A robot's swing column turns on a 25 mm spindle in two 32005 taper roller bearings. Their inner rings face each other 15 mm apart, and each has a rib 36.5 mm across on that side. Design the part that holds them apart on the spindle, together with a shim of about 0.5 mm that the fitter picks to set the preload to 0.02 mm. It passes 500 N of weight from the upper ring to the lower, and a lock nut on the spindle clamps the whole stack. It runs in grease, inside the bearings' housing. One goes into each machine, five a year.

The 15 mm gap less the 0.5 mm shim gives a sleeve 14.5 mm long. The shim then takes up the tolerances of bearings and housing, so the sleeve itself needs no fitting by hand; it does need parallel faces, since a skewed one would tilt the rings and spoil a preload of 0.02 mm.

The bore is 25.1 mm, an easy slide on the spindle. The outside is 31 mm, well within the 36.5 mm rib, so the sleeve presses on the inner rings only and keeps away from rollers and cages.

That leaves about 260 mm2 of wall. The weight makes 2 MPa of it, and even 10 kN from the lock nut would make 38 MPa. Free-cutting steel is strong enough and turns quickly to a clean face. All rims have a 0.3 mm chamfer against burrs.

The model, in CadQuery:

```python
"""Swing inner spacer."""

import cadquery as cq

SWING_BEARING = (25, 47, 15)  # bore, outside, width
SWING_BEARINGS = (154, 199)
PRELOAD_SHIM = (25, 35, 0.5)  # DIN 988, between the two cones: chosen for 0.02 of preload under the cap, so that the spindle has no float

# bore, outside, length
bore, outside, length = (25.1, 31, SWING_BEARINGS[1] - SWING_BEARINGS[0] - 2 * SWING_BEARING[2] - PRELOAD_SHIM[2])

result = (
    cq.Workplane("XY")
    .circle(outside / 2)
    .circle(bore / 2)
    .extrude(length)
    .edges("%CIRCLE")
    .chamfer(0.3)
)
```
